- Holds a rubber grommet that grips a drawing pen inside a small robot, and keeps two servo leads away from that pen.
- All positions from the pen's tip on the table: x across, y rearward, z up.
- Stands on three M3 pillars at (±20, -26) and (0, 9), whose tops are at z = 48.8.
- The pen's axis leans 12° forward from the tip. The grommet has a 14 mm waist, 18 mm flanges and a groove 10 long. It must slide a few millimetres along the pen's axis.
- A battery box is lowered in ahead of it. Its rear face leans 17° rearward and passes y = -32.8 at z = 51.8.
- Side walls at x = ±30; back wall at y = 20.
- Servo plugs, 7.8 x 2.5, pass upward at (±18, 6).
- Load: pen weight and drag, under 1 N. Indoors. 2,000 a year.

With under 1 N to carry, the deck is a matter of openings. A rectangle of 3 mm acrylic, 54 x 45 mm, is laser-cut with all of them.

The grommet's opening is 14.5 mm wide, half a millimetre over the waist. It is stretched to 15.5 mm along y because the grommet passes through at 12 degrees. Its middle lies 10.7 mm ahead of the tip, where the axis crosses the deck's mid-thickness. The 10 mm groove on a 3 mm plate leaves about 3 mm of float after the tilt is taken off.

The front edge stops at y = -31.2, which leaves 1.5 mm to the battery box as it comes down. The rear edge is 5 mm behind the last pillar.

Each lead guide is 9 x 4 mm: the plug goes through, and the lead then stays 13 mm or more from the car's middle.

The part in build123d (millimetres):

```python
"""Pen deck. Carries the pen's grommet and guides the wheel servos' leads.

x and y are from the pen's tip; the underside is drawn at z = 0 and sits 48.8 above the table.
"""

import math
from build123d import *

T = 3
M3_HOLE = 3.2
FLOOR_Z = 15.8  # underside
DECK_POSTS = [(-20, -26), (20, -26), (0, 9)]
DECK_RISE = 30
DECK_WIDE, DECK_RIM = 54, 5
DECK_GAP = 1.5  # to the battery box, so that it drops in freely
LEAD_GUIDES, LEAD_GUIDE = [(-18, 6), (18, 6)], (9, 4)  # pass a servo's plug, and keep its lead off the pen
PEN_PLAY = 0.5
PEN_LEAN = 12
GROMMET_WAIST = 14
STACK_AT, STACK_LEAN = (-56.3, 52.5), 17
PCB = 1.6
POST_LONG = 7
SHIELD_N = -PCB - POST_LONG - PCB  # back of the circuit board that carries the battery box, from STACK_AT and square to the lean
HOLDER_HIGH = 12.5


def holes(places, diameter):
    with BuildSketch(mode=Mode.PRIVATE) as shape:
        with Locations(*places):
            Circle(diameter / 2)
    return shape.sketch_local


def pen_guide(z, diameter):
    """The opening in a level plate, its underside at z, for something round on the pen's axis."""
    slant = math.radians(PEN_LEAN)
    with BuildSketch(mode=Mode.PRIVATE) as shape:
        with Locations((0, -(z + T / 2) * math.tan(slant))):
            SlotOverall(diameter / math.cos(slant) + T * math.tan(slant), diameter, rotation=90)
    return shape.sketch_local


DECK_Z = FLOOR_Z + T + DECK_RISE
DECK_FRONT = STACK_AT[0] + (HOLDER_HIGH + DECK_GAP - SHIELD_N) / math.cos(math.radians(STACK_LEAN)) + (DECK_Z + T - STACK_AT[1]) * math.tan(math.radians(STACK_LEAN))

with BuildPart() as plate:
    with BuildSketch():
        with Locations((0, DECK_FRONT)):
            RectangleRounded(DECK_WIDE, DECK_POSTS[-1][1] + DECK_RIM - DECK_FRONT, 3, align=(Align.CENTER, Align.MIN))
        with Locations(*LEAD_GUIDES):
            RectangleRounded(*LEAD_GUIDE, 1, mode=Mode.SUBTRACT)
    extrude(amount=T)
    extrude(pen_guide(DECK_Z, GROMMET_WAIST + PEN_PLAY), amount=T, mode=Mode.SUBTRACT)
    extrude(holes(DECK_POSTS, M3_HOLE), amount=T, mode=Mode.SUBTRACT)

result = plate.part
```
